Two air hoses with G1/8 fittings (ISO 228) must feed an actuator through its flat side, and this part makes the connection. It also sets the speed: each way the cylinder takes 0.08 to 0.09 litres at 4 to 7 bar, and should need 0.5 to 1.5 s.

Origin: midway between the actuator's two air holes, on its face. The holes are 3 mm wide, at x ±11, y 0. The face has M3 threads, 8 mm deep, at x ±22.5, y 2 and y -9. Keys for other screws, 7 mm across, run past the face along x, centred at y 14.5 and y -29.5, and need free passage.

The fittings are screwed in and out with a spanner. Dry indoor air, 150 °C during a bake. We build 400 a year.

A block of 54 x 20 x 14 mm, milled from 6061-T6 and anodised, holds both ports side by side. Its middle lies at y -3.5, between the screw rows. That leaves 4.5 mm to the nearer key; centred on the air holes it would leave 1 mm.

Each G1/8 port has 8 mm of thread and is drilled 10 deep. From its floor a 1.2 mm hole, off centre by those 3.5 mm, leads to the air hole below. This is the throttle, about 2.5 mm long. I estimate 0.5 to 0.8 s a stroke, to be tested.

Underneath, each outlet has a round seat 8 mm wide and 1.15 deep, which squeezes a 5 x 1.5 O-ring by 23% when the block lies flat on the face.

Four M3 x 12 screws resist the spanner. Their heads are sunk 8 mm, so 6 mm of block is gripped and 6 mm of screw enters the threads.

The part in OpenSCAD (millimetres):

```openscad
// Air adapter. Origin: the middle of its underside, which lies at x 0, y -3.5 on the actuator's face; the axes run as in the brief, z away from the face.

$fn = 96;

SLOT_H = 32;  // the valve body's slot, a special size below the 50 of SEMI E21.1
SEAT_LAND = 2;  // the metal between the slot and each seat
STROKE = SLOT_H + 2 * SEAT_LAND;  // gate travel
PISTON_STROKE = 2 * STROKE;
CLEAR = 3.4;  // clearance hole for M3
PITCH = 0.907;  // of the port's thread
SIDES = [1, -1];
BONNET_T = 18;
PISTON_T = 20;
GLAND_Y = BONNET_T + PISTON_T + PISTON_STROKE;
GLAND_FLANGE_T = 4;
BORE_END = GLAND_Y + GLAND_FLANGE_T;
AIR_Z = -10;
OPEN_Y = 90;
CLOSE_Y = BORE_END - 2;
ADAPTER_L = 54;
ADAPTER_W = 20;
ADAPTER_T = 14;
ADAPTER_R = 2;
ADAPTER_SINK = 6;
ADAPTER_GRIP = 6;
ADAPTER_Y = (OPEN_Y + CLOSE_Y) / 2;
ADAPTER_Z = -6.5;  // clear of the key for the bonnet screws
ADAPTER_SCREWS = [for (s = SIDES, t = SIDES) [s * 22.5, t * 5.5]];
PORTS = [for (y = [OPEN_Y, CLOSE_Y]) [y - ADAPTER_Y, 0]];
OUTLETS = [for (p = PORTS) [p[0], ADAPTER_Z - AIR_Z]];
PORT_D = 9.73;
PORT_TAPPED = [8, 10];  // depth of thread, depth drilled
THROTTLE_D = 1.2;  // behind each port: a stroke takes 0.5 to 0.8 s
PORT_SEAT_D = 8;
PORT_SEAT_H = 1.15;
eps = 0.01;

// A cylinder along z.
module rod(d, z0, z1) {
    translate([0, 0, z0])
        cylinder(d = d, h = z1 - z0);
}

// A blind hole down from the origin, ending in the drill's point.
module drilled(d, depth) {
    rotate_extrude()
        polygon([
            [0, -depth - d / 2 * tan(20)],
            [d / 2, -depth],
            [d / 2, eps],
            [0, eps]
        ]);
}

module tapped(d, depths) {
    drilled(round((d - PITCH) * 10) / 10, depths[1]);
    rod(d, -depths[0], eps);
}

module adapter() {
    difference() {
        linear_extrude(ADAPTER_T)
            offset(r = ADAPTER_R)
                square([ADAPTER_L - 2 * ADAPTER_R, ADAPTER_W - 2 * ADAPTER_R], center = true);

        for (p = PORTS)
            translate([p[0], p[1], ADAPTER_T])
                tapped(PORT_D, PORT_TAPPED);

        for (p = OUTLETS)
            translate(p) {
                rod(THROTTLE_D, -eps, ADAPTER_T + eps);
                rod(PORT_SEAT_D, -eps, PORT_SEAT_H);
            }

        for (p = ADAPTER_SCREWS)
            translate(p) {
                rod(CLEAR, -eps, ADAPTER_T + eps);
                rod(ADAPTER_SINK, ADAPTER_GRIP, ADAPTER_T + eps);
            }
    }
}

adapter();
```
